An obstacle sensor for a brick kit needs its upper housing. An infrared lamp and a phototransistor look forward side by side, and the lamp must not shine straight into its neighbour.

Datum: centre of the underside, x rearward. The room is three by two squares of the 8 mm grid and 9.6 mm high, with studs (4.85 x 1.7 mm) on top for other bricks. Both optical parts are 3 mm in diameter and 4.2 mm long ahead of a 3.8 x 1 mm flange. The flange's front lies at x -6.4; the axes are 3.4 mm either side of the middle and 6.0 up. They sit on a small board, 11.2 x 12.4 x 0.8 mm, which comes in from below 4.6 mm too far back and then slides forward, to lie between x -6.2 and 5.0 with its underside 3.2 up.

A snap-in floor, 20.7 x 12.7 mm, closes it between 1.8 and 3.2 mm. Its four catches, 1.5 mm wide, point sideways at x ±5.65, and they must hold 30 N when the sensor is pulled off its studs. A flat lead, 3.2 x 1.0 mm, leaves at the back, 5.2 up. 100,000 a year.

The shell has to guide light in front and grip a floor below, so I mould it in opaque ABS, open underneath, with slides for the four sides.

It is 23.8 x 15.8 x 9.6 mm. The front is left solid round the optical parts, and each looks out through its own bore, 4.8 mm wide at the mouth. That leaves 2.0 mm of plastic between the mouths. The lenses end 1.2 mm behind the mouths, which shades them from the side and from fingers. Behind each bore a 3.2 mm hole guides the part, and its flange stops against the solid front. Behind that front the two flanges face each other across 3.0 mm, and if the hollow were open there the lamp would shine straight into its neighbour. So a rib, 1.0 mm thick at its root, hangs from the roof midway between them, from the solid front back to x -4.4 and down to 4.1, just above the board.

The top slopes down over the face, and the two barrels stand out of it, so a child sees which way the sensor looks. Four studs fit on the flat behind.

Two places on this slope need care. Just behind the solid front, a ceiling at 8.4 as in the rest of the hollow would leave only 0.4 mm of roof beside and between the barrels; so it comes down there to 8.0, back to x -4.4, which gives 0.7 mm and still clears the flanges at 7.9. And the barrels, 6.7 mm thick on axes 6.8 mm apart, would leave a groove that narrows to 0.1 mm, too thin an edge for the mould's steel; so it is filled up to 7.5, where it is 0.8 mm wide.

Four windows, 3 x 1.3 mm, in the long walls take the floor's catches. Two ledges at the back bear the floor when the sensor is pressed onto studs. The lead leaves through a slot 3.6 x 1.2 mm.

The model, in CadQuery:

```python
"""Sensor shell."""

import cadquery as cq

PITCH, BRICK, GAP = 8, 9.6, 0.2
WALL = 1.5
ROOF = 1.2
STUD_D = 4.85
STUD_H = 1.7
LEAD = 0.3
SEAT, DRAFT = 2.0, 0.55  # walls stand straight where they grip a stud and lean above it
DIMPLE_D = 1.6
CORNER_R = 1.0
BASE_Z, BASE_T, LEDGE = 1.8, 1.4, 0.7
SLOT_W, SLOT_Z, SLOT_H = 3, 2.1, 1.3
CORE_PITCH = 1.1
CORD_SLOT = 1.2
BARREL_Y, BARREL_Z, BARREL_D, BARREL_BORE, BARREL_END = 3.4, 6.0, 6.7, 4.8, -6.4
BROW_R, SENSOR_SEAM_Y, SENSOR_RING_D, SENSOR_DIMPLES = 8, 6.9, 3, [(4, 0), (10.4, 0)]
SENSOR_CORD_Z = 5.2
BARREL_FILL = 7.5  # the groove between the barrels is filled up to here, where it is 0.8 wide
SHADE_END, SHADE_TOP, SHADE_FOOT, SHADE_W = -4.4, 8.0, 4.1, 1.0  # lower ceiling over the flanges, and the rib that hangs from it


def span(studs):
    return studs * PITCH - GAP


def block(x0, x1, y0, y1, z0, z1):
    return cq.Workplane().box(x1 - x0, y1 - y0, z1 - z0, centered=False).translate((x0, y0, z0))


def drafted(length, width, height, radius=0):
    outline = cq.Sketch().rect(length, width)
    if radius:
        outline = outline.vertices().fillet(radius)
    return cq.Workplane().placeSketch(outline).extrude(height, taper=DRAFT)


def studs(nx, ny, z, x=0):
    return (
        cq.Workplane(origin=(x, 0, z))
        .rarray(PITCH, PITCH, nx, ny)
        .circle(STUD_D / 2)
        .extrude(STUD_H)
        .faces(">Z")
        .chamfer(LEAD)
    )


def room(nx, ny, depth):
    """The hollow under a brick"""
    length, width = span(nx) - 2 * WALL, span(ny) - 2 * WALL
    seat = cq.Workplane().rect(length, width).extrude(SEAT)
    return seat.union(drafted(length, width, depth - SEAT).translate((0, 0, SEAT)))


def shell_openings(nx, cord_z):
    """The snap windows of a shell, and the slot for its flat lead."""
    inner = span(2) / 2 - WALL
    openings = cq.Workplane(origin=(span(nx) / 2, 0, cord_z)).box(
        2 * (WALL + GAP), 3 * CORE_PITCH + LEAD, CORD_SLOT
    )
    for along in (-5, 5):
        x0, x1 = along - SLOT_W / 2, along + SLOT_W / 2
        window = block(x0, x1, inner - GAP, inner + WALL + GAP, SLOT_Z, SLOT_Z + SLOT_H)
        openings = openings.union(window).union(window.mirror("XZ"))
    return openings


front = -span(3) / 2
brow = (
    cq.Workplane("XZ", origin=(0, PITCH, 0))
    .polyline([(front, 0), (-front, 0), (-front, BRICK), (front + PITCH - 1, BRICK), (front, BARREL_Z)])
    .close()
    .extrude(2 * PITCH)
    .edges(cq.selectors.NearestToPointSelector((front + PITCH - 1, 0, BRICK)))
    .fillet(BROW_R)
)
piece = drafted(span(3), span(2), BRICK, CORNER_R).intersect(brow)

# seams beside the face
seams = (
    cq.Workplane(origin=(front, 0, 0))
    .pushPoints([(0, -SENSOR_SEAM_Y), (0, SENSOR_SEAM_Y)])
    .rect(2 * GAP, GAP)
    .extrude(BRICK)
)
piece = piece.cut(seams)

barrels = (
    cq.Workplane("YZ", origin=(front + 0.1, 0, 0))
    .pushPoints([(-BARREL_Y, BARREL_Z), (BARREL_Y, BARREL_Z)])
    .circle(BARREL_D / 2)
    .extrude(PITCH)
)
piece = piece.union(barrels)
# spares the mould a feather edge between the barrels
piece = piece.union(block(front + 0.1, BARREL_END, -BARREL_Y, BARREL_Y, BARREL_Z, BARREL_FILL))

# the front stays solid round the barrels
hollow = (
    room(3, 2, BRICK - ROOF)
    .cut(block(front, BARREL_END, -PITCH, PITCH, BASE_Z + BASE_T, BRICK))
    .cut(block(BARREL_END, SHADE_END, -PITCH, PITCH, SHADE_TOP, BRICK))  # keeps 0.7 of roof under the slope
)
# a rib keeps the lamp's light from its neighbour
rib = (
    drafted(2 * (SHADE_END - BARREL_END), SHADE_W, SHADE_TOP - SHADE_FOOT)
    .rotate((0, 0, 0), (1, 0, 0), 180)
    .translate((BARREL_END, 0, SHADE_TOP))
)
hollow = hollow.cut(rib)
for y in (-PITCH / 2, PITCH / 2):  # two ledges bear the base at the back
    hollow = hollow.cut(block(-front - WALL - LEDGE, -front, y - 1, y + 1, BASE_Z + BASE_T + 0.05, BRICK))
piece = piece.cut(hollow)

r, floor, inside = BARREL_BORE / 2, BARREL_END - ROOF, BARREL_END + GAP
for y in (-BARREL_Y, BARREL_Y):
    bore = (
        cq.Workplane(origin=(0, y, BARREL_Z))
        .polyline([(front, 0), (front, r), (floor, r - 0.3), (floor, 1.6), (inside, 1.6), (inside, 0)])
        .close()
        .revolve(360, (0, 0, 0), (1, 0, 0))
    )
    piece = piece.cut(bore)

piece = piece.cut(shell_openings(3, SENSOR_CORD_Z))
piece = piece.union(studs(2, 2, BRICK, x=PITCH / 2))

r = SENSOR_RING_D / 2
ring = cq.Workplane(origin=(0, 0, BRICK)).circle(r).circle(r - LEAD).extrude(-GAP)
dimples = cq.Workplane(origin=(0, 0, BRICK)).pushPoints(SENSOR_DIMPLES).circle(DIMPLE_D / 2).extrude(-LEAD)
piece = piece.cut(ring).cut(dimples)

result = piece
```
